The base carries everything in a motor's optical encoder. Datum z = 0 is the motor's end plate, z pointing away from it; 5,000 a year.

- End plate: Ø26 bore; M4 threads at (-25, 40.5), repeated each quarter turn. An 80 × 1.5 O-ring in a groove in its face seals against the base.
- Spindle: two 688 bearings, 16 × 5, at z = -4 to 1 and 5 to 10, fitted from the motor's side and bonded.
- Code disc: Ø44, at z = 14.
- Lamp holder: Ø8, foot at z = 1.5, at (-18.5, 0).
- Board: Ø64, underside at z = 16.5, four M2.5 screws at radius 27.5, at 45° and each quarter.
- Cap: seats at z = 6; M3 screws at (23.5, 41), each quarter. An 80 × 1.5 O-ring seals it.
- A sensor lead's grommet, Ø9.4, at (0, -27.5).

Outline within 100 mm square. About 94 °C, coolant spray outside.

Disc, lamp and board must keep their places relative to one spindle, so a single piece carries them all. Die-cast A380 gives the thin floor, hub and posts in one shot; accuracy comes from machining.

Spigot, mounting face and bearing bore are turned in one chucking, so the spindle stands true to the motor. The spigot has 0.03 mm of play in its Ø26 bore. The bearing bore is Ø16.03, loose enough to bond the rings without pressing through the balls. It ends in a Ø14 lip at z = 10 that stops the inner bearing.

The floor is 3 mm thick within a 6 mm rim. The rim has a groove 1.2 mm deep for the O-ring, and the M3 and M4 screws lie outside it, so their holes need no seals. Four posts rise to z = 16.5 and pass about 2 mm outside the code disc. A recess 1.5 mm deep centres the lamp holder, and a Ø10 hole takes the grommet.

CAD program (CadQuery, mm):

```python
"""Encoder base."""

from math import atan2, cos, degrees, hypot, radians, sin, tan
import cadquery as cq

FRAME = 174
QUARTERS = (0, 90, 180, 270)
DRAFT = 1
CORE_DRAFT = 2
DIE_STOCK = 0.5
LEAD_IN = 0.5
SLIP = 0.03
BOND_PLAY = 0.03  # round a bearing that is bonded
PITCH = {2.5: 0.45, 3: 0.5, 4: 0.7, 5: 0.8, 6: 1, 8: 1.25}
TAP_DRILL = {2.5: 2.05, 3: 2.5, 4: 3.3, 5: 4.2, 6: 5, 8: 6.8}
CLEARANCE = {2.5: 2.7, 3: 3.4, 4: 4.5, 5: 5.5, 6: 6.6}
DRILL_POINT = 140
BASE_AT = 215
CAP_AT = 221
BASE_WAY_D = 10
SENSOR_WAY_R = 27.5
BASE_SPIGOT_D, BASE_SPIGOT_H = 26, 4
ORING_BORE = 80
GROOVE_W = 2
GROOVE_DEPTH = 1.2
GROOVE_R = (ORING_BORE + GROOVE_W) / 2 - 0.1
BASE_L = CAP_AT - BASE_AT
CAP_FLANGE = ((31, 31), (29, 46), (-30.8, 46))  # one wing of the pinwheel
WELL = (-25, 40.5)
CAP_SCREW = (23.5, 41)
SMALL_OD = 16
SMALL_W = 5
SMALL_GAP = 4
SMALL_SEAT_D, SMALL_LIP_D, SMALL_LIP = SMALL_OD + BOND_PLAY, 14, 1.5
SMALL_AT = BASE_AT - BASE_SPIGOT_H
SMALL_END = SMALL_AT + 2 * SMALL_W + SMALL_GAP
GLUE_PLAY = 0.05
TRACK_R = 18.5
TRACK_ANGLE = 180
HOLDER_D = 8
HOLDER_SUNK = 1.5
BOARD_AT = 231.5
POST_R, POST_D, POST_ANGLES, POST_TAP = 27.5, 6.5, (45, 135, 225, 315), 6
BASE_FLOOR, BASE_ROOM_D = 3, 72


def polar(r, angle):
    return r * cos(radians(angle)), r * sin(radians(angle))


def turn(point, angle):
    return polar(hypot(*point), degrees(atan2(point[1], point[0])) + angle)


def pinwheel(*points):
    """The points, repeated in each quarter."""
    return [turn(p, q) for q in QUARTERS for p in points]


def level(z):
    return cq.Workplane("XY", origin=(0, 0, z))


WELLS = pinwheel(WELL)
CAP_SCREWS = pinwheel(CAP_SCREW)
POSTS = [polar(POST_R, a) for a in POST_ANGLES]
LAMP = polar(TRACK_R, TRACK_ANGLE)


def revolved(*points):
    """A half section (radius, z), revolved about Z."""
    return cq.Workplane("XZ").polyline(points).close().revolve(360, (0, 0, 0), (0, 1, 0))


def drill_depth(size, depth):
    return depth + 2.5 * PITCH[size]


def tapped(size, depth):
    """A blind tapped hole with the drill's point, going down from z = 0."""
    r, drilled = TAP_DRILL[size] / 2, drill_depth(size, depth)
    return revolved((0, 0), (size / 2, 0), (size / 2, -depth), (r, -depth), (r, -drilled),
                    (0, -drilled - r / tan(radians(DRILL_POINT / 2))))


def wings():
    """Outline of the encoder's flange: four wings, each with an M4 and an M3 screw hole."""
    points = pinwheel(*CAP_FLANGE)
    return cq.Sketch().polygon(points + points[:1]).vertices().fillet(4)


BASE_HUB_END, POST_TOP = SMALL_END + SMALL_LIP - BASE_AT, BOARD_AT - BASE_AT

# Flange, faced at z = 0
base = (
    level(-DIE_STOCK)
    .placeSketch(wings())
    .extrude(BASE_L + DIE_STOCK, taper=DRAFT * 1.5)
    .cut(level(0).rect(FRAME, FRAME).extrude(-2 * DIE_STOCK))
)

# Floor, bearing hub and posts for the board
room_h = BASE_L + DIE_STOCK - BASE_FLOOR
room = cq.Solid.makeCone(BASE_ROOM_D / 2 - room_h * tan(radians(5)), BASE_ROOM_D / 2, room_h, cq.Vector(0, 0, BASE_FLOOR))
hub = level(BASE_FLOOR).circle((BASE_SPIGOT_D - 1) / 2).extrude(BASE_HUB_END - BASE_FLOOR, taper=CORE_DRAFT)
posts = level(BASE_FLOOR).pushPoints(POSTS).circle((POST_D + 1) / 2).extrude(POST_TOP - BASE_FLOOR, taper=CORE_DRAFT)
base = (
    base.cut(room)
    .union(hub)
    .union(posts)
    .edges(cq.selectors.BoxSelector((-FRAME, -FRAME, BASE_FLOOR - 0.01), (FRAME, FRAME, BASE_FLOOR + 0.01), boundingbox=True))
    .fillet(0.6)
)

# Spigot and bearing seat
spigot = level(0).circle((BASE_SPIGOT_D - SLIP) / 2).extrude(-BASE_SPIGOT_H).faces("<Z").edges().chamfer(LEAD_IN)
seat = revolved(
    (0, -BASE_SPIGOT_H),
    (SMALL_SEAT_D / 2 + 0.3, -BASE_SPIGOT_H),
    (SMALL_SEAT_D / 2, 0.3 - BASE_SPIGOT_H),
    (SMALL_SEAT_D / 2, SMALL_END - BASE_AT),
    (SMALL_LIP_D / 2, SMALL_END - BASE_AT),
    (SMALL_LIP_D / 2, BASE_HUB_END + 0.5),
    (0, BASE_HUB_END + 0.5),
)
base = base.union(spigot).cut(seat)

# Way for the sensor's wires
base = base.cut(
    cq.Solid.makeCone(BASE_WAY_D / 2, BASE_WAY_D / 2 + 0.2, BASE_FLOOR + DIE_STOCK, cq.Vector(0, -SENSOR_WAY_R, -DIE_STOCK))
)

# O-ring groove
base = base.cut(level(BASE_L).circle(GROOVE_R + GROOVE_W / 2).circle(GROOVE_R - GROOVE_W / 2).extrude(-GROOVE_DEPTH))

# Screw holes and the lamp holder's seat
post_hole = tapped(2.5, POST_TAP).val()
base = (
    base.cut(level(0).pushPoints(WELLS).circle(CLEARANCE[4] / 2).extrude(BASE_L))
    .cut(level(0).pushPoints(CAP_SCREWS).circle(3 / 2).extrude(BASE_L))
    .cut(level(POST_TOP).pushPoints(POSTS).eachpoint(lambda loc: post_hole.moved(loc), True))
    .cut(level(BASE_FLOOR).pushPoints([LAMP]).circle((HOLDER_D + GLUE_PLAY) / 2).extrude(-HOLDER_SUNK))
)

result = base
```
